- Closes a spectrophotometer's optics box against light, stops the wavelength shaft at both ends of its scale, and carries the cursor that the dial is read by.
- Datum: shaft axis, at the height of the box's rim; mm.
- Box at its rim: x -16.6 to 136.6, y -83.6 to 45.3, walls 2.4, corners rounded to 5.6 outside and 3.2 inside; a partition at x 122.3 to 125.2 closes off the grating's chamber. Screw posts at (-4,-61), (111,-61), (-4,33), (111,33).
- The shaft's bearing boss, 17 across, rises to z 3.
- A screw head, 7 across, sticks out from the shaft's 24 mm hub at z 22, from radius 13.7 to 17.7. It may sweep 305 degrees; the blocked part is centred on +x.
- The dial, 124 across, turns above z 26.
- Cursor: underside at z 27.4, screwed at (84,0) and (96,0).
- Screws for lid and cursor: 2.9 mm, thread-forming.
- Stop force: 200 N mm / 17.3 mm = 12 N.
- 3,000 a year.

Plate, light seal, stop and cursor posts come out of one mould in black glass-filled PBT, which pays at 3,000 a year. The plate is 2.5 mm thick.

Light would pass a flat joint, so the edge hangs 2.5 mm down outside the box's walls. Round the grating's chamber a second lip hangs inside them, and light has to turn round the wall.

One tower serves both ends of the scale. A sweep of 305 degrees leaves 55, so the screw's line stands 27.5 degrees off the tower at each stop. With 11 mm for the tower and 7 for the head, its centre lies 9 / sin 27.5 = 19.5 mm from the shaft, 2 mm clear of the hub. It ends 2 mm below the dial. At its foot 12 N x 19.5 mm bends it with about 2 MPa, and a rib 44 mm long braces it along y, the main direction of the push.

Tower and posts are cored from below to keep walls even. The boss passes through a 17.5 mm hole.

The model, in CadQuery:

```python
"""Box lid, in the instrument's coordinates: the shaft's axis stands at KNOB, the box's rim at z = BOX_TOP."""

from math import cos, radians, sin, tan
import cadquery as cq


def polar(r, angle, about=(0, 0)):
    return about[0] + r * cos(radians(angle)), about[1] + r * sin(radians(angle))


def rise(run, angle):
    return run * tan(radians(angle))


RIB_DRAFT = 0.6
GLASS_PILOT = 2.4
KNOB = (-124, 118)
WINDOW = (-77, KNOB[1])
LOW_NM = 350
HIGH_NM = 1020
SET_NM = 550
BOX_X = (-141, 13)
BOX_Y = (34, 163.7)
BOX_TOP = 86
BOX_WALL = 2.8
PARTITION, BOX_LID_T, BOX_GROOVE = (-1.7, 1.2), 2.5, 2.5
BOX_POSTS = [(x, y) for x in (-128, -13) for y in (57, 151)]
BOSS_D = 17
HUB_H = 8
DEGREES_PER_NM, END_NM = 0.45, (LOW_NM - 4, HIGH_NM + 4)  # the stops lie just beyond the scale
KNOB_RANGE = [DEGREES_PER_NM * (nm - SET_NM) for nm in END_NM]
FLAT_ANGLE = 180 - sum(KNOB_RANGE) / 2  # the stop stands on the +x side
STOP_D, STOP_SCREW_HEAD = 11, 7
STOP = polar((STOP_D + STOP_SCREW_HEAD) / 2 / sin(radians(FLAT_ANGLE + KNOB_RANGE[0])), 0, KNOB)
DIAL_HUB_Z = 104
DIAL_T = 1
CURSOR_Z = DIAL_HUB_Z + HUB_H + DIAL_T + 0.4
CURSOR_SCREWS = [(37, 0), (49, 0)]
STOP_TOP = DIAL_HUB_Z + HUB_H / 2 + 2
CURSOR_POSTS = [(WINDOW[0] + x, WINDOW[1] + y) for x, y in CURSOR_SCREWS]


def middle(x0, x1, y0, y1):
    return (x0 + x1) / 2, (y0 + y1) / 2


def pad(w, d, r, z0, z1, draft=RIB_DRAFT):
    """A block from z0 to z1 that narrows by its draft on the way."""
    outline = cq.Sketch().rect(w, d)
    if r:
        outline = outline.vertices().fillet(r).reset()
    plane = cq.Plane((0, 0, z0), (1, 0, 0), (0, 0, z1 - z0))
    return cq.Workplane(plane).placeSketch(outline).extrude(abs(z1 - z0), taper=draft)


def post(at, d, z0, z1, draft=RIB_DRAFT):
    """A round boss or core pin from its root at z0 to its tip at z1, where it is d across."""
    height = z1 - z0
    return cq.Workplane(
        obj=cq.Solid.makeCone(d / 2 + rise(height, draft), d / 2, height, cq.Vector(*at, z0), cq.Vector(0, 0, 1))
    )


def chamber(x0, x1, inset, z0, z1, r):
    return pad(x1 - x0, BOX_Y[1] - BOX_Y[0] - 2 * inset, r, z0, z1).translate((*middle(x0, x1, *BOX_Y), 0))


top, rim = BOX_TOP + BOX_LID_T, BOX_TOP - BOX_GROOVE
lid = chamber(BOX_X[0] - 2, BOX_X[1] + 2, -2, rim, top, 8)

# a groove takes the box's walls
groove = (
    chamber(*BOX_X, 0, rim, BOX_TOP, 6)
    .cut(chamber(BOX_X[0] + BOX_WALL + 0.4, PARTITION[0] - 0.4, BOX_WALL + 0.4, BOX_TOP, rim, 3))
    .union(chamber(BOX_X[0] + BOX_WALL + 2, PARTITION[0] - 2, BOX_WALL + 2, rim, BOX_TOP, 1.4))
)
lid = lid.cut(groove)

# the stop screw meets this tower at both ends of the scale
lid = (
    lid.union(pad(1.8, 44, 0, top, top + 9).translate((*STOP, 0)))
    .union(post(STOP, STOP_D - 2 * rise(2, RIB_DRAFT), top, STOP_TOP))
    .cut(post(STOP, STOP_D - 5, BOX_TOP, STOP_TOP - BOX_LID_T))
)

for at in CURSOR_POSTS:
    lid = (
        lid.union(post(at, 7.5, top, CURSOR_Z))
        .cut(post(at, 4, BOX_TOP, CURSOR_Z - 9))
        .cut(post(at, GLASS_PILOT, CURSOR_Z - 9, CURSOR_Z))
    )

lid = (
    lid.copyWorkplane(cq.Workplane("XY", origin=(0, 0, top)))
    .pushPoints([KNOB])
    .hole(BOSS_D + 0.5)
    .pushPoints(BOX_POSTS)
    .hole(3.4)
)

result = lid
```
